A small motor lies in an open channel, 42 mm wide, in the side of a robot's wrist block, and the channel needs a lid. The block's side is 90 mm long and 59 mm wide. It swings between two fork cheeks 62 mm apart, so nothing may stand out past its long edges. Counted from the bend axis, which crosses the side 40 mm from its rear end, four M3 threads lie at −32 and +24 mm, each 25 mm from the middle line. A rubber block that holds the motor's leads is glued to the lid's inner face and pressed lightly on the motor. Mass here counts against the payload. Sixty wrists a year, in oil mist and dust.

The lid sits at the far end of the arm and carries only the light push of the rubber block, so it can be thin. I laser cut it from 1.5 mm 5052 aluminium: 90 × 59 × 1.5 mm is about 21 g. Tumbling takes the burr off before paint.

It is exactly as large as the block's side, 90 × 59 mm, with 2 mm corners. It so covers the land beside the channel, 8.5 mm wide, and keeps the same 1.5 mm to each fork cheek as the block itself.

Four 3.4 mm holes match the threads. Their centres are 4.5 mm from the long edges, within 0.25 mm of the middle of the land's width. The sheet stays flat, which gives the rubber block a plain face to be glued to. There is no gasket, so oil mist can creep in.

CAD program (CadQuery, mm):

```python
"""Wrist cover."""

import cadquery as cq

CLEARANCE = {3: 3.4, 4: 4.5, 5: 5.5, 6: 6.6, 8: 9, 10: 11}

WRIST_HALF = 29.5
WRIST_BACK = -40
WRIST_FRONT = 50
WRIST_COVER_THICK = 1.5


def grid(xs, ys):
    return tuple((x, y) for x in xs for y in ys)


WRIST_COVER_BOLTS = grid((-32, 24), (-25, 25))


def panel(x0, x1, y0, y1, radius, thickness):
    """A rounded rectangle between these limits."""
    return (
        cq.Workplane("XY")
        .center((x0 + x1) / 2, (y0 + y1) / 2)
        .rect(x1 - x0, y1 - y0)
        .extrude(thickness)
        .edges("|Z")
        .fillet(radius)
    )


result = (
    panel(WRIST_BACK, WRIST_FRONT, -WRIST_HALF, WRIST_HALF, 2, WRIST_COVER_THICK)
    .faces(">Z")
    .workplane(origin=(0, 0, WRIST_COVER_THICK))
    .pushPoints(WRIST_COVER_BOLTS)
    .hole(CLEARANCE[3])
)
```
